Above the steering head of a fat-tyre bicycle, one piece ties two fork tubes to the steerer. Taking the steerer's axis and the top of the headset as datum, the fork tubes stand parallel to it, 80 mm to each side and 24 mm ahead, and end 16 mm up; all three tubes measure 28.5 mm. It is slid on once the three tubes are in place, must let the headset's play be taken out before it grips, and has to come off for service, while a kerb strike loads each fork tube with 1.1 kN fore and aft; 30,000 a year, outdoors.

A press fit would hold the tubes but would prevent both the headset adjustment and the service. So each of the three eyes is a split clamp: a 28.6 mm bore, a 2 mm slit towards the rear and one M6 screw across it, 22 mm behind the bore's axis. Loose, the piece slides down onto the headset; tightened, it grips all three tubes.

I forge it in 6061, heat-treated to T6. It is 15 mm high, so the fork tubes stand 1 mm proud. The sides have 5 degrees of draft both ways from a parting plane at mid-height. The metal round the fork tubes is about 6 mm thick.

Near the steerer each arm is 37 mm deep fore and aft. There 1.1 kN at 50 mm gives about 17 MPa. The three bores are finished in one holding, because any error in their spacing would make the fork bind.

CAD program (CadQuery, mm):

```python
"""Upper crown."""

import cadquery as cq

DRAFT = 5
SLIT = 2
OFFSET = 44
LEG_X = 80
LEG_Y = 20
CLAMP_D = 28.6
TOP_CROWN_H = 15
PINCH_Y = 22
PINCH_X = 9


def pinch_eye():
    """A 28.6 bore, slit toward +Y, with an M6 screw across the slit."""
    bore = cq.Workplane("XY").circle(CLAMP_D / 2).extrude(30, both=True)
    slit = cq.Workplane("XY").box(SLIT, 24, 60).translate((0, PINCH_Y + 2, 0))
    # (diameter, x) corners of the screw's half section
    corners = [(0, -21), (5, -19.5), (5, -17), (6, -17), (6, 0), (6.6, 0), (6.6, PINCH_X), (11, PINCH_X), (11, 24), (0, 24)]
    screw = (
        cq.Workplane("XY", origin=(0, PINCH_Y, 0))
        .polyline([(x, d / 2) for d, x in corners])
        .close()
        .revolve(360, (0, 0, 0), (1, 0, 0))
    )
    return bore.union(slit).union(screw)


def forged(outline, h):
    """Drafted both ways from the parting at z = 0, with rounded edges."""
    return (
        cq.Workplane("XY")
        .placeSketch(outline)
        .extrude(h / 2, taper=DRAFT)
        .faces(">Z")
        .edges()
        .fillet(1.5)
        .mirror("XY", union=True)
    )


def crown_outline(waist, lugs):
    y = LEG_Y - OFFSET
    side = [(30, waist), (LEG_X, y - 17), (LEG_X, y + 17), (12, 17)]
    return (
        cq.Sketch()
        .polygon([*side, *[(-x, y) for x, y in side[::-1]], side[0]])
        .circle(24)
        .push([(LEG_X, y), (-LEG_X, y)])
        .circle(20.5)
        .reset()
        .push([(x, y + 16) for x, y in lugs])
        .rect(25, 31)
        .reset()
        .clean()
        .vertices()
        .fillet(4)
        .reset()
    )


CROWN_EYES = [(LEG_X, LEG_Y - OFFSET), (-LEG_X, LEG_Y - OFFSET)]

eye = pinch_eye()

result = (
    forged(crown_outline(-26, [*CROWN_EYES, (0, 0)]), TOP_CROWN_H)
    .cut(eye.translate((*CROWN_EYES[0], 0)))
    .cut(eye.rotate((0, 0, 0), (0, 1, 0), 180).translate((*CROWN_EYES[1], 0)))
    .cut(eye)
)
```
